A large gas grill stands on two swivel casters at its left end. This part carries both casters under the thin floor plate of the cart.

- Floor plate: 1.5 mm mild steel, flat underside (the datum). Flanges along its front and back edges turn down, 477 mm apart inside, and carry the load. Laps at the cart's corners narrow this to 473.8 mm.
- Casters: seats 30.5 mm below the datum, axes 392 mm apart, centred between the flanges. Each has an M10 stem 14 mm long above a seat 34 mm across, and is held by a square nut 17 mm wide and 8 high.
- Load: 500 N on each caster. The wheel trails its axis by 22 mm, in any direction.
- Outdoors, in rain and splashes from paving.
- 3,000 a year.

The casters hang 30.5 mm below a plate too thin to hold them, so the part must be a deep beam and a stiff seat at once. A hat section does both: two feet to weld to the plate, two webs, and a floor for the stems. It is folded from 3 mm DC01, 472 mm long, which leaves 0.9 mm to the lap at each end.

Bending along the rail is small. With the wheel trailing inward, 500 N x 65 mm over 3,230 mm³ at the stem's hole is about 10 MPa. The 3 mm is there for the floor round the stem, which a caster tries to tip whenever it meets an edge.

The channel is 46 mm wide inside, so the nut has 14.5 mm on each side for welding. The 11 mm holes clear the M10 stems. Floor and nut take 11 of the stem's 14 mm. The rail is powder-coated after welding, but that covers only the outside. The plate closes the channel, so powder hardly reaches its inside or the faces between feet and plate, and they would rust. Cavity wax must be sprayed in through the nuts after coating, before the casters are screwed in.

CAD program (OpenSCAD, mm):

```openscad
// Caster rail. z = 0 is the casters' seat; the floor plate's underside, the datum, is at z = 30.5.

$fn = 96;

SIDES = [-1, 1];
THICK = 1.5;  // sheet gauges; the inside bend radius is one thickness
HEAVY = 3;
DEPTH = 552;
MID = DEPTH / 2;
BASE_Z = 120;
BASE_Y = 36;
CASTER_Y = 80;
CASTER_Z = 88;
eps = 0.01;

// Points of a quarter arc about c, from angle a to angle b.
function bend(c, r, a, b) =
    let (n = $fn / 4)
    [for (i = [0:n]) let (w = a + (b - a) * i / n) c + r * [cos(w), sin(w)]];

module hat_rail(t) {
    top = BASE_Z - THICK - CASTER_Z;
    reach = MID - BASE_Y - 4;
    low = [23 - t, 2 * t];         // bend centre between web and wall
    high = [23 + 2 * t, top - 2 * t];  // bend centre between wall and flange
    half = concat(
        bend(low, t, -90, 0),
        bend(high, 2 * t, 180, 90),
        [[44, top], [44, top - t]],
        bend(high, t, 90, 180),
        bend(low, 2 * t, 0, -90)
    );
    other = [for (i = [len(half) - 1:-1:0]) [-half[i].x, half[i].y]];

    rotate([90, 0, 0])
        linear_extrude(height = 2 * reach, center = true)
            polygon(concat(half, other));
}

module rail() {
    difference() {
        hat_rail(HEAVY);
        for (s = SIDES)
            translate([0, s * (MID - CASTER_Y), -eps])
                cylinder(d = 11, h = HEAVY + 2 * eps);
    }
}

rail();
```
